The magnet of a 24 V holding brake needs 700 turns of 0.315 mm enamelled wire, wound on this part and then potted in a ring-shaped steel pocket. The pocket is 44 mm across inside, 60 mm outside and 18 mm deep from the pole face. A slot through its outer wall, 6 mm wide and 10 mm deep from the same face, lets out the two leads of the coil. An armature lands on that face, so nothing may stand out of the pocket. The coil takes up to 23 W for as long as the motor runs, inside a housing near 100 °C, and may reach 155 °C. The wire must not touch the steel. Yearly number: 2,000.

Every millimetre of plastic costs copper, so the walls are as thin as a moulding fills well. Glass-filled PBT keeps its shape in the heat, and in a V0 grade it is flame-retardant. Two slides form the groove between the cheeks.

The former is 17 mm long and ends 1 mm below the pole face, where resin covers it. It has 0.3 mm of play on both diameters of the pocket. The cheeks are 1 mm thick at the barrel and thin to 0.9 mm at the rim, since they have 1° of draft. The bore is drafted too, so the barrel wall runs from 1.1 to about 0.8 mm.

Between the cheeks there is room for a winding 15 mm long and 6.6 mm deep, 99 mm². With enamel, 700 wires in square rows need about 86 mm².

CAD program (CadQuery, mm):

```python
"""Coil former. z = 0 at its end near the pole face, 1 mm below that face; z runs toward the floor of the pocket."""

import math
import cadquery as cq

MOULD_DRAFT = 1
POCKET_IN = 44
POCKET_OUT = 60
FORMER_L = 17
FORMER_WALL = 1
FORMER_PLAY = 0.3


def former_outline():
    """Half section of the coil former: a barrel and two cheeks, with draft in the bore and between the cheeks."""
    slope = math.tan(math.radians(MOULD_DRAFT))
    bore, rim = (POCKET_IN + FORMER_PLAY) / 2, (POCKET_OUT - FORMER_PLAY) / 2
    barrel = bore + FORMER_WALL + 0.1
    thin = FORMER_WALL - (rim - barrel) * slope
    return [(bore, 0), (rim, 0), (rim, thin), (barrel, FORMER_WALL), (barrel, FORMER_L - FORMER_WALL), (rim, FORMER_L - thin), (rim, FORMER_L), (bore + FORMER_L * slope, FORMER_L)]


former = (
    cq.Workplane("XZ")
    .polyline(former_outline())
    .close()
    .revolve(360, (0, 0, 0), (0, 1, 0))
    # the two corners between barrel and cheeks
    .edges("%CIRCLE")
    .edges(cq.selectors.RadiusNthSelector(2))
    .fillet(0.5)
)

result = former
```
